Two crossed roller bearings, each 70 × 100 × 13 mm with a split outer ring, lie side by side in the hub of a rocking plate in a robot's elbow. This part must hold their outer rings in the hub. The hub is 130 mm across and its bore is 100 mm. The hub's face is the datum; it is faced until the outer bearing stands 0.02 mm proud of it, though the two are drawn flush. A spacer on the shaft turns inside this part; its 91.4 mm rim begins 2 mm beyond the face. Rods beside the plate tilt the hub with up to 800 N m, back and forth with every cycle. 300 robots a year need one each.

Split outer rings must be gripped evenly all round, or they open under the tilting load. A plain flat ring with many small screws does that better than a few clamps.

Its bore is 92 mm. It covers the outer 4 mm of the bearing's ring and clears the turning spacer by 0.3 mm all round, which also keeps the spacer in line while the shaft is pushed in.

Eight M5 screws sit on a 114 mm circle, where their threads keep 4.5 mm of hub to the bearing's bore. Tilting loads the worst screw with 4 × 800 / (8 × 0.114) = 3.5 kN, well below what a tightened M5 of class 12.9 holds.

The ring is 126 mm across, just inside the hub's edge, and 6 mm thick. I turn it from hollow C45 bar, drill it in a jig and blacken it.

CAD program (CadQuery, mm):

```python
"""Presser ring."""

import cadquery as cq

CLEARANCE = {3: 3.4, 4: 4.5, 5: 5.5, 6: 6.6, 8: 9, 10: 11, 12: 13.5, 16: 17.5, 20: 22}  # ISO 273

PLATE_THROAT = 92
PRESSER = (126, 6)  # clamps the split outer rings; the hub is faced to nip them by 0.02, drawn flush

result = (
    cq.Workplane("XY")
    .circle(PRESSER[0] / 2)
    .circle(PLATE_THROAT / 2)
    .extrude(PRESSER[1])
    .edges("%CIRCLE")
    .chamfer(0.5)
    .faces(">Z")
    .workplane()
    .polarArray(114 / 2, 0, 360, 8)
    .hole(CLEARANCE[5])
)
```
